- Closes the top of a welded steel pedestal and carries a robot's whole waist drive and arm.
- Datum: waist axis, x to the rear, top face at zero.
- Pedestal wall around it: inside radius 100 mm about the axis at the front, straight sides 200 mm apart, back plate at x = 205.3.
- On top sits a cap, 88 mm in radius at the front and 68 mm at the rear, centred 138 mm apart. It is fixed from below and must return to the same place after service.
- A motor hangs from the cap at x = 114.1, on a disc of 122 mm that shifts 1 mm each way.
- A 34 mm cable sleeve turns on the waist axis and reaches 19 mm down.
- Loads: 720 N m tipping, 540 N m twisting.
- Quantity: 150 a year.

The motor's disc decides most of this piece. It needs 124 mm to shift in, so I give it a 126 mm opening, which takes much of the middle out of a deck only 200 mm wide. To keep the rest stiff I use 16 mm S235 plate, cut to fit inside the pedestal's wall and welded there.

A separate 40 mm hole passes the cable sleeve with 3 mm all round. That leaves a 31 mm bridge between the two openings.

Six 6.6 mm holes take M6 screws from below, spread along both sides of the cap. A 30 mm screw has 14 mm left for the cap's thread. Two 6 mm dowels on the centre line, 281 mm apart, bring the cap back to its place. Their holes are finished after welding, since the heat would move them, and are 0.02 mm tight so that the pins stay in the deck.

The part in OpenSCAD (millimetres):

```openscad
// Pedestal deck.

$fn = 360;

CLEAR_M6 = 6.6;
GRIP = 0.02;  // a dowel's hole is so much smaller where it stays, and so much larger in the piece that comes off

// Waist belt
BELT_PITCH = 5;
BELT_TEETH = 85;
BELT_DRIVER = 30;
BELT_DRIVEN = 48;

// The distance between the axes at which the belt is taut.
function centres(pitch, teeth, driver, driven) =
    let (
        free = pitch * (teeth - (driver + driven) / 2),
        step = pitch * (driven - driver) / (2 * PI)
    )
    round(10 * (free + sqrt(pow(free, 2) - 8 * pow(step, 2))) / 4) / 10;

NOSE_R = 108;
PEDESTAL_REAR = 218;
SHELL_T = 7.94;
BACK_T = 12.7;
DECK_T = 16;
SHELL_REAR = PEDESTAL_REAR - BACK_T;
DECK_HOLE = 40;  // for the harness
DECK_OPENING = 126;  // for the waist motor
WAIST_CENTRES = centres(BELT_PITCH, BELT_TEETH, BELT_DRIVER, BELT_DRIVEN);
CAP_SCREWS = [for (p = [[-57.6, 57.6], [70, 71.5], [178, 46.5]], s = [-1, 1]) [p[0], s * p[1]]];
CAP_DOWELS = [[-81.5, 0], [199.5, 0]];
CAP_DOWEL = 6;

module round_nosed(radius, rear) {
    circle(r = radius);
    translate([0, -radius])
        square([rear, 2 * radius]);
}

module deck_outline() {
    round_nosed(NOSE_R - SHELL_T, SHELL_REAR);
}

module deck() {
    translate([0, 0, -DECK_T])
        linear_extrude(height = DECK_T)
            difference() {
                deck_outline();
                circle(d = DECK_HOLE);
                translate([WAIST_CENTRES, 0])
                    circle(d = DECK_OPENING);
                for (p = CAP_SCREWS)
                    translate(p)
                        circle(d = CLEAR_M6);
                for (p = CAP_DOWELS)
                    translate(p)
                        circle(d = CAP_DOWEL - GRIP);
            }
}

deck();
```
